The battery of a small tracked rover is pushed up into the hull from below. Design the door that closes its pocket, keeps out dust and splash, and presses the 2.2 kg pack home.

Datum: the middle of the pocket's mouth, on the hull's flat underside.

- The mouth is 127 mm long and 137.8 mm wide; the underside is 143.4 mm wide.
- Four M4 threads in the hull, at x ±73.5, y ±30, with 8 mm spacers that hold the door 2 mm off.
- In that gap lies a foam seal, 3 mm thick when free. Its ends push the pack with about 120 N, and it must stay squeezed by at least a quarter all round.
- Skids stand at y ±73.5, and the ground is 20.5 mm below.

Stones will strike it. Users change packs in the field. 300 a year.

Between its screws the door has to stay flat, or the foam opens. I take 4 mm 5052 sheet, which I expect to bow about 0.2 mm; that is to be tested. The foam is then still squeezed by 0.8 of 3 mm, or 27 per cent. A 3 mm sheet would bow 2.4 times as much and leave about 18 per cent, too little.

The plate measures 163 × 142.8 mm. That backs the foam across nearly the hull's full width, and gives it 18 mm beyond the mouth at each end, where the screws are. Its underside stays 14.5 mm off the ground.

Corners are rounded by 8 mm. Four 5 mm holes give the M4 screws play, as the spacers set the height. A flat plate needs only the laser and no tool. It is tumbled to take off the burr and anodised for wet ground.

CAD program (build123d, mm):

```python
"""Battery door, the way up it is fitted. x counts from the hull's middle and z from the door's underside, so the brief's datum lies at (49.5, 0, 6)."""

from build123d import *

POCKET_X = (-14, 113)
DOOR_SCREWS = [(x, y) for x in (-24, 123) for y in (-30, 30)]
DOOR_SIZE, DOOR_THICK, DOOR_HOLE = (163, 142.8), 4, 5
CUT = Mode.SUBTRACT


def level(z):
    return Plane.XY.offset(z)


def oblong(size, radius, z=0, at=(0, 0)):
    with BuildSketch(level(z)) as sketch:
        with Locations(at):
            RectangleRounded(*size, radius)
    return sketch.sketch


def discs(d, places, z=0):
    with BuildSketch(level(z)) as sketch:
        with Locations(*places):
            Circle(d / 2)
    return sketch.sketch


def middle(span):
    return sum(span) / 2


with BuildPart() as part:
    extrude(oblong(DOOR_SIZE, 8, at=(middle(POCKET_X), 0)), DOOR_THICK)
    extrude(discs(DOOR_HOLE, DOOR_SCREWS), DOOR_THICK, mode=CUT)

result = part.part
```
